Next to the thigh hinge of a queen-size adjustable bed lies a fixed strip of deck, one per bed and 20,000 a year, on which people sit down at the bed's edge. With distances taken from the hinge axis and from the bed's centre line, it rests, 15 mm above the axis, on four 20 mm wide steel beams at 220 and 505 mm to each side, with M6 threads at 60 and 185 mm from the axis, and on a post at 127 mm, 672 mm to each side; 15 mm thick edge boards hang below its ends, their outer faces at 726 mm, with wood screws at 125 and 181 mm. The bed's joint line is at 221 mm, the moving board across the hinge starts 31 mm from the axis and rises 42 degrees, fingers need 25 mm between the two, foam is glued on top, and a sitter comes down on the edge with 1,400 N.

A flat panel with a dozen holes suits 12 mm plywood, cut and countersunk on a router. It is 1,452 mm long and 186 wide, from 31 to 217 mm off the hinge axis.

For someone sitting at the bed's edge, the worst place is the board's very end, 54 mm outside the post's middle: 1,400 x 54 = 75,600 N·mm. On 186 x 12² / 6 = 4,464 mm³ that is 16.9 MPa, which is modest for plywood.

At the hinge, the two boards' upper edges are still 38 mm apart with the thigh section at 42°, so fingers have room. At the other side, 4 mm remain before the joint line for the cover.

Eight 6.6 mm holes take the M6 screws and four of 3.2 mm the wood screws. All are countersunk at 90° from above, because the foam lies directly on the board and a raised head would be felt.

CAD program (OpenSCAD, mm):

```openscad
// Hip seat board.

$fn = 96;

SEAM_X = 14;
DECK_TUBE = [20, 30, 1.5];
HIP_X = 235;
DECK_Y = 745;
BOARD_T = 12;
CLOTH_T = 1;
BOLSTER_T = 18;
APRON_T = 15;
SEAM_GAP = 4;
BOARD_GAP = 31; // the boards begin further from their hinge than their foam: 38 stays free for fingers at full lift
HIP_SLACK = 85; // the border hangs loose this far to each side of a hinge
BOARD_Z = DECK_TUBE[1] / 2;
TOPPER_Z = BOARD_Z + BOARD_T;
EDGE = BOLSTER_T + CLOTH_T;
BOARD_Y = DECK_Y - EDGE;
// the lines of the deck tubes, which pass beside the motors
OUTER_Y = 505;
INNER_Y = 220;
TUBE_LINES = [-OUTER_Y, -INNER_Y, INNER_Y, OUTER_Y];
HIP_SEAT_L = HIP_X - SEAM_X;
HIP_SEAT_SCREWS = [60, 185];
SCREW_HOLE = 6.6;
SINK_D = 13.6;
APRON_HOLE = 3.2;
APRON_SINK = 6.2;

CORNER = 15;
HIP_SEAT_APRON = [HIP_SLACK + CORNER, HIP_SEAT_L - CORNER];
APRON_LINE = BOARD_Y - APRON_T / 2;
SCREW_PITCH = 300;

eps = 0.01;

// Even places along an apron, 25 from its ends.
function spaced(apron, pitch) =
    let (
        first = apron[0] + 25,
        last = apron[1] - 25,
        steps = ceil((last - first) / pitch)
    )
    [for (k = [0 : steps]) first + (last - first) * k / steps];

function screw_places(along, lines = TUBE_LINES) =
    [for (y = lines, x = along) [x, y]];

function side_screws(apron, lines = [-APRON_LINE, APRON_LINE]) =
    screw_places(spaced(apron, SCREW_PITCH), lines);

// Through hole with a 90 degree countersink, down from the top of the board.
module csk_hole(hole_d, sink_d) {
    translate([0, 0, -BOARD_T - eps])
        cylinder(d = hole_d, h = BOARD_T + 2 * eps);
    translate([0, 0, -sink_d / 2])
        cylinder(r1 = 0, r2 = sink_d / 2 + eps, h = sink_d / 2 + eps);
}

difference() {
    translate([BOARD_GAP, -BOARD_Y, BOARD_Z])
        cube([HIP_SEAT_L - SEAM_GAP - BOARD_GAP, 2 * BOARD_Y, BOARD_T]);

    for (p = screw_places(HIP_SEAT_SCREWS))
        translate([p[0], p[1], TOPPER_Z])
            csk_hole(SCREW_HOLE, SINK_D);

    for (p = side_screws(HIP_SEAT_APRON))
        translate([p[0], p[1], TOPPER_Z])
            csk_hole(APRON_HOLE, APRON_SINK);
}
```
